Three small blades swing under a disc that spins at 2,850 rpm beneath a robotic mower. Datum is the motor hub's seat, on the shaft's axis, z upward. The hub has a 38 mm flange, a 14 mm pilot reaching 2.6 mm down and three M4 threads on a 28 mm circle, at 60°, 180° and 300°. The blades pivot at 78 mm radius, at 0°, 120° and 240°, on M4 shoulder screws that seat at z = −3; each pulls outward with 19 N, and their tips reach 101.5 mm. A guard leaves 19 mm of height above the seat, out to 92 mm of radius. Braked with 0.2 N m, everything must stop within two seconds. An 8 mm screwdriver must pass upward at 78 mm radius. Stones, wet grass; 20,000 yearly.

The brake would allow steel, but nylon leaves it far more in hand. A steel disc of this size, 1.5 mm thick, weighs about 270 g and would need some 1.6 s to stop, only 0.4 s inside the limit. In PA6-GF30, 3 mm thick, it weighs about 107 g and stops in about 0.8 s with its blades. The glass-filled nylon also takes the knocks of stones.

At 86 mm radius the disc covers the pivots and leaves 15 mm of each blade outside to cut. A rim 4 mm high and six ribs stiffen it from above; the underside stays flat, so grass slides off.

Plastic threads would wear with every blade change, so 11 mm bosses hold melted-in M4 inserts, flush with the underside where the screws seat. Three 9 mm holes between the pivots let the screwdriver through, and being three they keep the balance. A straight-pull tool forms everything.

The part in CadQuery (millimetres):

```python
"""Blade disc. z = 0 is the blades' plane, 4.2 mm below the hub's seat."""

import math
import cadquery as cq

BAY_SCREWS = [(84, -322), (84, -264), (-84, -322), (-84, -264), (0, -243)]
CUT_Y = -165
BLADE_PIVOT = 78
BLADES = 3
DISC_R = 86
DISC_Z = 1.2
DISC_T = 3
HUB_CIRCLE = 28


def slope(degrees):
    return math.tan(math.radians(degrees))


top = DISC_Z + DISC_T

pegs = (
    cq.Workplane("XY", origin=(0, 0, top - 1))
    .polarArray(BLADE_PIVOT, 0, 360, BLADES)
    .circle(11 / 2 + 7 * slope(1))
    .extrude(7, taper=1)
)

# Radial ribs
ribs = (
    cq.Workplane("XY", origin=(0, 0, top - 1))
    .polarArray((23 + DISC_R - 1.5) / 2, 30, 360, 6)
    .rect(DISC_R - 1.5 - 23, 2.2)
    .extrude(4.5, taper=0.5)
)

disc = (
    cq.Workplane("XZ")
    .polyline([(7.05, DISC_Z), (DISC_R, DISC_Z), (DISC_R - 0.2, top + 4), (DISC_R - 2.8, top + 4), (DISC_R - 3, top), (7.05, top)])
    .close()
    .revolve(360, (0, 0, 0), (0, 1, 0))
    .union(pegs)
    .union(ribs)
    .faces("<Z")
    .workplane()
    .polarArray(BLADE_PIVOT, 0, 360, BLADES)
    .cboreHole(4.3, 4.96, 6)
    .polarArray(HUB_CIRCLE / 2, 60, 360, 3)
    .hole(4.5)
    .polarArray(CUT_Y - BAY_SCREWS[-1][1], 60, 360, BLADES)
    .hole(9)  # the screwdriver passes up through one of these to the last of BAY_SCREWS, 78 mm from the shaft's axis
)

result = disc
```
